This piece closes the output end of a servo motor and bolts it to the customer's machine. Stations are in mm behind the mounting face.

The machine takes a 42 mm square flange, a 22 h7 pilot 2 high, and four M3 screws on a 48 circle, on the diagonals, heads behind. An 8 mm shaft runs through the centre. A 22 x 7 ball bearing sits at 4.5 to 11.5 and must slide. Ahead of it go a wave washer, 21.6 across and 1.2 high, and a 21.8 shim, normally 0.3 thick.

The motor's square housing starts at 7.5, bored 37.4 H7; resin fills it from 11.9. Its corners are fluted to clear the M3 heads, and flange sealant closes its joint with this piece. Four M2.5 bolts with thread lock come from behind on a 43.5 circle, 13° clockwise of the diagonals as seen from behind, and end at 3.8.

The bearing passes on 92 N sideways. Expect 40 °C, and splashing except at the shaft. 50,000 a year.

At 50,000 a year a die pays, so this is an A380 die-casting, turned where it locates something: mounting face, pilot, bearing seat, rear spigot and the land that meets the housing.

The seat is 22.01 mm, so the bearing slides. Its floor lies at 3.0, which leaves 1.5 for washer and shim. Between that floor and the 17 mm recess in front, 1.4 mm of metal is left. The washer presses outside the recess, where the metal is about 5 mm thick.

The spigot is 37.37 mm, 0.03 under the housing's bore, and ends at 10, short of the resin. A cored ring between spigot and bearing boss leaves both walls about 1.8 mm thick at the open end, where a solid block would invite porosity.

The flange is 7 mm thick with 1.5° of draft. The M2.5 holes are tapped right through, and the bolts engage 3.7 mm, about 1.5 diameters. 2.7 mm of metal parts them from the M3 holes. A raised land of 0.5 mm with bevelled edges meets the housing.

The part in FreeCAD (millimetres):

```python
"""Front bracket."""

import math
import FreeCAD as App
import Part
from FreeCAD import Vector

BODY = 42
FLUTE_AT = 14.6  # from the axis to the lips of the corner flutes
FLUTE = (13.6, 2.85)  # frame: clears the head of an M3 cap screw, ISO 4762
LIP_R = 1
FRAME_AT = 7.5
LEAD_IN = 0.3
SPIGOT_PLAY = 0.03
FLANGE_THICK = 7
FLANGE_R = 2
FLANGE_DRAFT = 1.5
FLANGE_EDGE = 0.3
PILOT_D = 22
PILOT_HIGH = 2
RECESS_D = 17
RECESS_MOUTH, RECESS_LEAD = 18, 1.2  # the cone at its mouth
RECESS_FLOOR = 1.6
RECESS_R = 0.4
SHAFT_HOLE_D = 10
MOUNT_CIRCLE = 48
MOUNT_HOLE = 3.4
TIE_CIRCLE = 43.5
TIE_ANGLE = 32
TIE_D = 2.5
FRONT_OD = 22
FRONT_BEARING_AT = 4.5
FRONT_SEAT_D = FRONT_OD + 0.01
WAVE_HIGH = 1.2
SHIM_T = 0.3
FRONT_SEAT_AT = FRONT_BEARING_AT - WAVE_HIGH - SHIM_T
FRONT_BOSS_D = 25.6
FRONT_BOSS_END = 11.5
FRONT_SPIGOT_END = 10
FRONT_SPIGOT_ID = 34
FRONT_POCKET_FLOOR = 3.2
CORE_DRAFT = 3
FRONT_REGISTER = 37.4

AXIS = Vector(0, 0, 1)


def tan(angle):
    return math.tan(math.radians(angle))


def turned(points):
    """Half a section, from (radius, z) corners, revolved about z."""
    corners = [Vector(r, 0, z) for r, z in points]
    return Part.Face(Part.makePolygon(corners + corners[:1])).revolve(Vector(0, 0, 0), AXIS, 360)


def outline(corners, z, inset=0):
    """A rounded wire through counter-clockwise (x, y, radius) corners; the radius is negative at a hollow corner."""
    points = [Vector(x, y, z) for x, y, _ in corners]
    normals = []
    for i, point in enumerate(points):
        along = points[(i + 1) % len(points)] - point
        normals.append(along.cross(AXIS).normalize())
    arcs = []
    for i, (_, _, radius) in enumerate(corners):
        before, after = normals[i - 1], normals[i]
        centre = points[i] - (before + after) * (radius / (1 + before.dot(after)))
        middle = (before + after).normalize()
        arcs.append([centre + n * (radius - inset) for n in (before, middle, after)])
    edges = []
    for i, arc in enumerate(arcs):
        edges.append(Part.LineSegment(arcs[i - 1][2], arc[0]).toShape())
        edges.append(Part.Arc(*arc).toShape())
    return Part.Wire(edges)


def body_section(flute, z, inset=0):
    """The square of the body, with a flute at each corner for the mounting screws."""
    (root, radius), side = flute, BODY / 2
    corners = []
    quarter = [(side, FLUTE_AT, LIP_R), (root, root, -radius), (FLUTE_AT, side, LIP_R)]
    for _ in range(4):
        corners += quarter
        quarter = [(-y, x, r) for x, y, r in quarter]
    return outline(corners, z, inset)


def flange_plate():
    """The flange as cast, and the land for the frame, whose bevel makes the seam."""
    side = BODY / 2
    square = [(x, y, FLANGE_R) for x, y in ((side, -side), (side, side), (-side, side), (-side, -side))]
    plate = Part.makeLoft([outline(square, 0, FLANGE_THICK * tan(FLANGE_DRAFT)), outline(square, FLANGE_THICK)], True, True)
    plate = plate.makeChamfer(FLANGE_EDGE, [e for e in plate.Edges if e.BoundBox.ZMax < 0.01])
    bevel = (FRAME_AT - FLANGE_THICK) * tan(15)
    land = Part.makeLoft([body_section(FLUTE, FLANGE_THICK), body_section(FLUTE, FRAME_AT, bevel)], True, True)
    return plate.fuse(land).removeSplitter()


def front_pocket():
    """The cored ring between the bearing boss and the spigot."""
    mouth = FRONT_BOSS_END + 1
    lean = (mouth - FRONT_POCKET_FLOOR) * tan(CORE_DRAFT)
    pocket = turned([(FRONT_BOSS_D / 2 + lean, FRONT_POCKET_FLOOR), (FRONT_SPIGOT_ID / 2 - lean, FRONT_POCKET_FLOOR),
                     (FRONT_SPIGOT_ID / 2, mouth), (FRONT_BOSS_D / 2, mouth)])
    return pocket.makeFillet(1, [e for e in pocket.Edges if type(e.Curve) == Part.Circle
                                 and abs(e.Curve.Center.z - FRONT_POCKET_FLOOR) < 0.01])


spigot, pilot, recess, seat = (FRONT_REGISTER - SPIGOT_PLAY) / 2, PILOT_D / 2, RECESS_D / 2, FRONT_SEAT_D / 2

# Pilot in front; spigot and bearing boss behind
bracket = flange_plate().fuse(turned([
    (0, -PILOT_HIGH), (pilot - LEAD_IN, -PILOT_HIGH), (pilot, LEAD_IN - PILOT_HIGH), (pilot, 1), (spigot, 1),
    (spigot, FRONT_SPIGOT_END - LEAD_IN), (spigot - LEAD_IN, FRONT_SPIGOT_END),
    (FRONT_BOSS_D / 2 + 1, FRONT_SPIGOT_END), (FRONT_BOSS_D / 2 + 1, FRONT_BOSS_END), (0, FRONT_BOSS_END)])).removeSplitter()
bracket = bracket.cut(front_pocket())

# Recess, shaft passage and bearing seat
bracket = bracket.cut(turned([
    (0, -PILOT_HIGH), (RECESS_MOUTH / 2, -PILOT_HIGH), (recess, RECESS_LEAD - PILOT_HIGH), (recess, RECESS_FLOOR),
    (SHAFT_HOLE_D / 2, RECESS_FLOOR), (SHAFT_HOLE_D / 2, FRONT_SEAT_AT), (seat, FRONT_SEAT_AT),
    (seat, FRONT_BOSS_END - LEAD_IN), (seat + LEAD_IN, FRONT_BOSS_END), (0, FRONT_BOSS_END)]))
bracket = bracket.makeFillet(RECESS_R, [e for e in bracket.Edges if type(e.Curve) == Part.Circle
                                        and abs(e.Curve.Radius - recess) + abs(e.Curve.Center.z - RECESS_FLOOR) < 0.01])

mount_hole = Part.makeCylinder(MOUNT_HOLE / 2, 20, Vector(MOUNT_CIRCLE / 2, 0, -5))
tie_at = Vector(TIE_CIRCLE / 2, 0, 0)
tie_sink = TIE_D / 2 + 0.2
tie_hole = Part.makeCylinder(TIE_D / 2, 20, tie_at).fuse(Part.makeCone(tie_sink, 0, tie_sink, tie_at))
for turn in range(0, 360, 90):
    bracket = bracket.cut(mount_hole.rotated(Vector(0, 0, 0), AXIS, 45 + turn))
    bracket = bracket.cut(tie_hole.rotated(Vector(0, 0, 0), AXIS, TIE_ANGLE + turn))

result = bracket
Part.show(result)
```
